A small rocker in a carburettor's fuel chamber lets a diaphragm open the inlet needle against a spring. All sizes run from the axis of its pin, which is 1.5 mm across and 8 mm long. A button on the diaphragm presses 5.6 mm to one side, 2.25 mm below the axis. On the same side, 2.4 mm out, a spring of 2.4 mm inside diameter pushes down with 0.28 N. The needle stands 3.4 mm to the other side; its neck is 1 mm across and 0.75 mm long, with its upper shoulder 1.85 mm below the axis. Above the pin is a pocket 4.2 × 5.8 mm at its mouth, with its roof 2.3 mm above the axis; the boss round the needle, about 5 mm across, stands into it. The rocker tips about 8°, and in priming 4 N presses its button end on the chamber floor. It works in petrol; 200,000 a year.

Three light forces act around one pin, in fuel, so a stamped and bent strip of stainless steel 304, 0.4 mm thick, does the whole job.

Two ears are bent up, 4.8 mm over their outsides, and carry the pin in 1.62 mm holes. The 0.12 mm of play keeps the rocker free, and the ears fit the pocket above, 0.3 mm clear of the needle's boss.

The strip is 3.2 mm wide. It ends in a rounded pad 1.3 mm beyond the button; pressed on the floor by 4 N, it sees only about 50 MPa. The pad is bent to a gauge after fitting, which sets the height where the button meets it.

A pressed dimple, 1.7 mm across at its foot and 0.35 mm high, centres the spring. At the other end a 1.3 mm fork takes the needle's 1 mm neck, so the needle can align itself with its seat as the rocker tips.

CAD program (CadQuery, mm):

```python
"""Metering lever. A pad for the button, a dimple for the spring, two ears for the pin and a fork for the needle; the pad is bent to a gauge after fitting, here drawn as set.
x runs from the button to the needle and z up from the strip's underside, so the pin's axis is at x = 5.6, z = 2.25. FLOOR, ROCKER_Z and PIN_Z are heights from the axis of the carburettor's air bore."""

import cadquery as cq

FLOOR = -11.4
SPRING_ARM, PIVOT_ARM, NEEDLE_ARM = 3.2, 5.6, 9
ROCKER_Z = FLOOR - 1.65
ROCKER_T = 0.4
ROCKER_W = 3.2
PIN_D = 1.5
PIN_PROUD = 0.15
PIN_HOLE = PIN_D + 0.12
EAR_R = 1.5
PIN_Z = FLOOR + PIN_D / 2 - PIN_PROUD


def cut_sheet(corners, thickness):
    """A flat piece from (x, y, r) corners, each rounded by its r."""
    sheet = cq.Workplane("XY").polyline([(x, y) for x, y, r in corners]).close().extrude(thickness)
    for x, y, r in corners:
        sheet = sheet.edges(cq.selectors.NearestToPointSelector((x, y, thickness / 2))).fillet(r)
    return sheet


ROCKER_OUTLINE = [(-1.3, -ROCKER_W / 2, 1.2), (NEEDLE_ARM + 0.7, -ROCKER_W / 2, 0.3), (NEEDLE_ARM + 0.7, -0.65, 0.2), (NEEDLE_ARM - 1, -0.65, 0.6)]
ROCKER_OUTLINE += [(x, -y, r) for x, y, r in ROCKER_OUTLINE[::-1]]
DIMPLE = (1, 0.35)

t, pin = ROCKER_T, PIN_Z - ROCKER_Z

# the ears: a bent channel with rounded upper corners and a hole for the pin
channel = (
    cq.Workplane("XY", origin=(PIVOT_ARM, 0, 0))
    .box(2 * EAR_R, ROCKER_W + 4 * t, pin + EAR_R, centered=(True, True, False))
    .edges("|X and <Z").fillet(2 * t)
    .edges("|Y and >Z").fillet(EAR_R - 0.1)
)
inside = (
    cq.Workplane("XY", origin=(PIVOT_ARM, 0, t))
    .box(4 * EAR_R, ROCKER_W + 2 * t, pin + EAR_R, centered=(True, True, False))
    .edges("|X and <Z").fillet(t)
)
pin_hole = (
    cq.Workplane("XZ", origin=(PIVOT_ARM, 0, pin))
    .circle(PIN_HOLE / 2)
    .extrude(ROCKER_W, both=True)
)
ears = channel.cut(inside).cut(pin_hole)

# the dimple is pressed up from below
dimple = cq.Workplane(
    obj=cq.Solid.makeCone(DIMPLE[0] / 2 + DIMPLE[1], DIMPLE[0] / 2, DIMPLE[1], pnt=cq.Vector(SPRING_ARM, 0, 0))
)

result = (
    ears.union(cut_sheet(ROCKER_OUTLINE, t))
    .union(dimple.translate((0, 0, t)))
    .cut(dimple)
)
```
